A sensor head hangs under a hollow column that tilts between two fork plates at a boom's tip. The column is welded from sheets; this is one of its two equal sides.

- Datum: the tilt axis; y toward the boom, z up.
- The fork plates' inner faces are 176 mm apart. A bush flange 3.6 mm thick runs on each side.
- A turned boss, 44 mm in diameter, is welded in on the axis.
- Front sheet: outer face at y = −95. Back sheet: outer face at y = 88 up to z = 432, then sloping to y = 121 at z = 456 and straight on.
- The column reaches from z = −68 to z = 712.
- Between the sides, a plate closes the column's foot, with its lower face at z = −68. The spacer ring of the head's yaw bearing, 165 mm in diameter, is screwed up against it, midway between the sides and at y = 0.
- A cross bar stands at y = −119, from z = 35 to 80. The column tilts up to 13.5° toward it.
- Load: 195 kg hangs below; the tilt actuator puts up to 1.4 kN·m into the column at the axis.
- Four a year, outdoors.

The side joins front and back sheets into a box and carries the head's weight to the tilt axis. It is a flat blank of 3 mm S235, since the column hangs at the boom's tip and every kilogram there costs reach.

Half the actuator's moment on one side alone, 183 mm deep at the axis, gives 0.7 × 10⁶ / (3 × 183² / 6) = 42 MPa, before the other sheets help. Mild steel is enough.

The outline follows the front and back sheets' outer faces, step included. Both sheets fit between the sides, and the outside corners can be welded and dressed. Over both sides the column is 168 mm wide, which leaves 4 mm on each side: 3.6 mm for the bush flange and 0.4 mm of play.

The lower edge ends at z = −67, 1 mm above the lower face of the foot's plate, because the bearing's spacer ring laps 165 / 2 − (168 / 2 − 3) = 1.5 mm under the side. With a flush edge, a side welded slightly low would hold the ring off the plate and strain the bearing; this one may sit up to 1 mm low.

The hole on the axis is 44.3 mm, a slip fit that holds the boss for welding. Laser cutting both sides from one drawing makes the holes alike, but doesn't line up the two bosses: each has 0.3 mm of play, and the sides can shift as the box is welded. A straight bar through both bosses must hold them in line until the welding is done.

The part in CadQuery (millimetres):

```python
"""Column side."""

import cadquery as cq

EDGE_BREAK = 0.3  # on the cut edges that a hand meets; round holes for screws and bosses stay as cut
COLUMN_Y = (-95, 85, 118)
COLUMN_Z = (-68, 712)
COLUMN_STEP = (432, 456)
COLUMN_WALL = 3
FOOT_RELIEF = 1  # the side ends so far above the foot plate's lower face, clear of the bearing's spacer ring


def make_column_side():
    (front, back, upper), (low, high) = COLUMN_Y, COLUMN_Z
    corners = [
        (front, low + FOOT_RELIEF),
        (back + COLUMN_WALL, low + FOOT_RELIEF),
        (back + COLUMN_WALL, COLUMN_STEP[0]),
        (upper + COLUMN_WALL, COLUMN_STEP[1]),
        (upper + COLUMN_WALL, high),
        (front, high),
    ]
    return (
        cq.Workplane("YZ")
        .polyline(corners).close()
        .moveTo(0, 0).circle(44.3 / 2)
        .extrude(COLUMN_WALL)
        .faces("<X or >X").edges("%LINE")
        .chamfer(EDGE_BREAK)
    )


result = make_column_side()
```
